- Function: clamps a two-blade carbon propeller to its motor on a drone, and closes the hub on the outside.
- Datum: the motor's axis, on the hub's outer face.
- Hub: 46 mm across and 8 mm thick, carbon over a foam core, with a 10 mm centre hole.
- Four M3 screws on a 23 mm circle go through the hub into the motor.
- The blades leave the hub at two opposite sides, just below its face.
- Speed up to 3,800 rpm; thrust up to 75 N, which on half of the motors pulls the propeller away from its seat.
- Used outdoors. Crews change propellers in the field, and nothing should catch a sleeve or a cable.
- Quantity: 160 a year.

Screw heads alone would press four small spots into a foam-cored hub. A plain disc spreads their pull over the hub's whole face. Thrust adds only 75 / 4 = 19 N a screw.

The disc is turned from 6061-T6 bar, 46 mm across, so it covers the 46 mm hub and ends level with it all round. It is round and symmetrical, which keeps it in balance at 3,800 rpm. There is no centre hole, so dirt stays out of the hub.

Thickness is 2.5 mm. The countersinks open to 6.72 mm over 3.4 mm holes, which takes (6.72 - 3.4) / 2 = 1.7 mm of depth and leaves 0.8 mm of straight hole under each head. The heads sit flush, and a 1 mm chamfer breaks the rim's upper edge, so nothing catches on the face. A wider disc would catch at its rim: at 54 mm across it would stand out (54 - 46) / 2 = 4 mm past the hub between the blades, and a sleeve or a cable could hook under its sharp lower edge. Level with the hub, the rim leaves no lip to hook under.

Turning gives the disc; the four holes are then drilled and countersunk in a jig.

The part in build123d (millimetres):

```python
"""Propeller cap."""

from build123d import *

M3_CLEAR = 3.4
PROP_PCD = 23
CAP_D, CAP_T, CAP_EDGE = 46, 2.5, 1  # as wide as the hub, so that no lip stands out
COUNTERSINK_D = 6.72  # ISO 10642 M3
UP = (Align.CENTER, Align.CENTER, Align.MIN)

with BuildPart() as cap:
    Cylinder(CAP_D / 2, CAP_T, align=UP)
    chamfer(cap.edges().filter_by(GeomType.CIRCLE).sort_by(Axis.Z)[-1], CAP_EDGE)
    with Locations((0, 0, CAP_T)), PolarLocations(PROP_PCD / 2, 4, 45):
        CounterSinkHole(M3_CLEAR / 2, COUNTERSINK_D / 2, counter_sink_angle=90)

result = cap.part
```
